A worm gear motor has to rock a lever through a short rod, and this part, of which sixty are made a year, joins the motor's shaft to the rod with a throw of 15 mm. The shaft is 12 mm thick and 13 mm long beyond a 16 mm shoulder, with a 4 mm key whose top is 7.5 mm from the axis; the rod end's ball has an 8 mm bore and is 12 mm wide, in an eye 9 mm thick. The rod end's shank ends in a hexagon 14 mm across flats, 31 to 36 mm from the ball's centre, and a jam nut 13 mm across flats follows it. Motor and part go in together through a 48.4 mm hole, and the torque reaches 7.2 N m at 30 rpm, always in one direction, for millions of turns.

I want no play on the shaft after millions of turns, so the key takes the torque and a pinch screw closes the bore. The force at the pin is 7.2 / 0.015 = 480 N.

The body is a C45 disc, 46 mm across to pass the 48.4 mm hole and 13 mm thick to match the shaft. A 2 mm slit runs from the bore to the rim, and an M6 screw crosses it 12.5 mm from the axis with its head sunk in a well. The keyway lies a quarter turn from the slit.

Opposite the slit, at 15 mm, a boss 3 mm high lifts the ball. With the 1.5 mm by which the ball stands out of its eye, the eye clears the disc by 4.5 mm. The shank comes closer when the rod lies across the disc: the ball's centre is 3 + 6 = 9 mm up, so the flats of the hexagon clear by 9 - 7 = 2 mm, and the corners of the jam nut by 9 - 7.5 = 1.5 mm. The M8 hole goes through disc and boss, and a plain screw serves as the pin.

It is turned on two centres, then broached, drilled, slit and zinc-plated.

The part in CadQuery (millimetres):

```python
"""Small crank."""

import cadquery as cq

LEAD_IN = 0.5
THROW = 15
CRANK_D = 46
CRANK_T = 13
CRANK_BOSS = 3
CRANK_BOSS_D = 15
PINCH_Y, PINCH_SEAT, PINCH_WELL_D, PINCH_SLIT = 12.5, 9, 10.5, 2
SMALL_MOTOR = dict(case=80, thick=36, stand=12, can=60, offset=33, reach=130, shaft=12, shoulder=16, key=4, key_top=7.5, screw=6, lug=6, lugs=[(25, -43), (-50, 0), (20, 76)])
KEYWAY_ROOM = 0.3
CLEARANCE = {3: 3.4, 5: 5.5, 6: 6.6, 8: 9}

motor = SMALL_MOTOR
top = CRANK_T + CRANK_BOSS

boss = (
    cq.Workplane("XY", origin=(0, -THROW, CRANK_T))
    .circle(CRANK_BOSS_D / 2)
    .extrude(CRANK_BOSS)
    .faces(">Z")
    .edges()
    .chamfer(LEAD_IN)
)
keyway = cq.Workplane("XY").box(motor["key_top"] + KEYWAY_ROOM, motor["key"], CRANK_T, centered=(False, True, False))
slit = cq.Workplane("XY").box(PINCH_SLIT, CRANK_D, CRANK_T, centered=(True, False, False))

disc = (
    cq.Workplane("XY")
    .circle(CRANK_D / 2)
    .circle(motor["shaft"] / 2)
    .extrude(CRANK_T)
    .faces("<Z")
    .edges()
    .chamfer(LEAD_IN)
    .union(boss)
    .cut(keyway)
    .cut(slit)
)

pinch = cq.Workplane("ZY", origin=(-CRANK_D / 2, 0, 0))
disc = (
    disc.copyWorkplane(pinch)
    .pushPoints([(CRANK_T / 2, PINCH_Y)])
    .cboreHole(CLEARANCE[6], PINCH_WELL_D, CRANK_D / 2 - PINCH_SEAT, CRANK_D / 2)
    .copyWorkplane(pinch)
    .pushPoints([(CRANK_T / 2, PINCH_Y)])
    .hole(6)  # M6
    .copyWorkplane(cq.Workplane("XY", origin=(0, 0, top)))
    .pushPoints([(0, -THROW)])
    .hole(8)  # M8
)

result = disc
```
